- Job: takes 300 W from a processor lid into five heat pipes and a finned block, and carries the clamping screws.
- Datum: centre of the top face; x across the air, y along it.
- Below: lid 60 (x) x 68 mm, centred, under a 0.1 mm film; contact flat within 0.05 mm.
- Above: finned block 55.5 mm high. A baffle lies 62 mm above the lid.
- Pipe legs along x at y = 0, ±8.5, ±23, pressed to 7.3 x 3.3 mm with 1.4 mm corners, just below flush. Each ends or bends upward within 34.5 mm of centre.
- Screws at x ±36, y ±53: barrel 5.2 x 12 mm, shank 4.5, end shoulder 4.8; 17 mm from head to retaining clip.
- Springs under the heads: 8 mm outside, 5.4 bore, 12.5 mm long when loose, 7.5 mm solid; 103 N each when tight.
- Room: 82 x 118 mm.
- 5,000 a year, indoors.

Heat has to spread sideways to the pipes, so I use copper, milled from plate on both sides and nickel plated for soldering.

The screws set the thickness: 17 mm less a 12.5 mm spring leaves 4.5 mm. Holes of 4.9 mm pass the 4.8 mm shoulder. A counterbore 5.5 mm wide and 3.5 mm deep lets the barrel in and stops it after 12.5 + 3.5 - 12 = 4 mm, 1 mm before the spring is solid. The spring still rests on the rim around it.

Grooves 7.5 x 3.5 mm leave 0.1 mm for solder around each leg, and their 1.5 mm floor radius follows the pipe's corner. At 72 mm long they clear the bends. Only a 1 mm rib stands between the three middle grooves.

A pad of 66 x 72 mm, 1 mm proud, covers the lid and brings the copper under the grooves to 2 mm. Only their last 3 mm at each end run past the pad and keep 1 mm, clear of the lid. Being raised, it can be fly-cut flat by itself after soldering.

The model, in FreeCAD:

```python
"""Base."""

import FreeCAD as App
import Part
from FreeCAD import Vector

BASE_W, BASE_L, BASE_T, BASE_R = 80, 116, 4.5, 0.5
SCREW_PITCH_X, SCREW_PITCH_Y = 72, 106  # LGA4926 socket posts
SCREW_HOLE, BORE_D, BORE_DEPTH = 4.9, 5.5, 3.5  # the counterbore's floor stops the screw's barrel
PAD_W, PAD_L, PAD_H, PAD_R = 66, 72, 1, 3  # raised contact pad
GROOVE_L, GROOVE_W, GROOVE_DEPTH, GROOVE_R = 72, 7.5, 3.5, 1.5  # seats of the flattened pipe legs
TALL_PIPES = [(-23, -37, 45), (0, 0, 45), (23, 37, 45)]  # bends on the left
SHORT_PIPES = [(-8.5, -22.5, 29), (8.5, 22.5, 29)]  # bends on the right
PIPES = TALL_PIPES + SHORT_PIPES
SCREWS = [(i * SCREW_PITCH_X / 2, j * SCREW_PITCH_Y / 2) for i in (-1, 1) for j in (-1, 1)]


def rounded_plate(width, length, thickness, radius, z):
    box = Part.makeBox(width, length, thickness, Vector(-width / 2, -length / 2, z))
    corners = [e for e in box.Edges if e.BoundBox.ZLength > thickness / 2]
    return box.makeFillet(radius, corners)


plate = rounded_plate(BASE_W, BASE_L, BASE_T, BASE_R, -BASE_T)
pad = rounded_plate(PAD_W, PAD_L, PAD_H, PAD_R, -BASE_T - PAD_H)

r = GROOVE_W / 2
x = GROOVE_L / 2 - r
z = -GROOVE_DEPTH
outline = Part.Wire([
    Part.LineSegment(Vector(-x, -r, z), Vector(x, -r, z)).toShape(),
    Part.Arc(Vector(x, -r, z), Vector(x + r, 0, z), Vector(x, r, z)).toShape(),
    Part.LineSegment(Vector(x, r, z), Vector(-x, r, z)).toShape(),
    Part.Arc(Vector(-x, r, z), Vector(-x - r, 0, z), Vector(-x, -r, z)).toShape(),
])
groove = Part.Face(outline).extrude(Vector(0, 0, GROOVE_DEPTH))
floor_edges = [e for e in groove.Edges if abs(e.CenterOfMass.z - z) < 1e-4]
groove = groove.makeFillet(GROOVE_R, floor_edges)
grooves = [groove.translated(Vector(0, foot, 0)) for foot, _, _ in PIPES]

holes = []
for sx, sy in SCREWS:
    holes.append(Part.makeCylinder(SCREW_HOLE / 2, BASE_T + 2, Vector(sx, sy, -BASE_T - 1)))
    holes.append(Part.makeCylinder(BORE_D / 2, BORE_DEPTH + 1, Vector(sx, sy, -BORE_DEPTH)))

base = plate.fuse(pad)
for tool in grooves + holes:
    base = base.cut(tool)

result = base.removeSplitter()
Part.show(result)
```
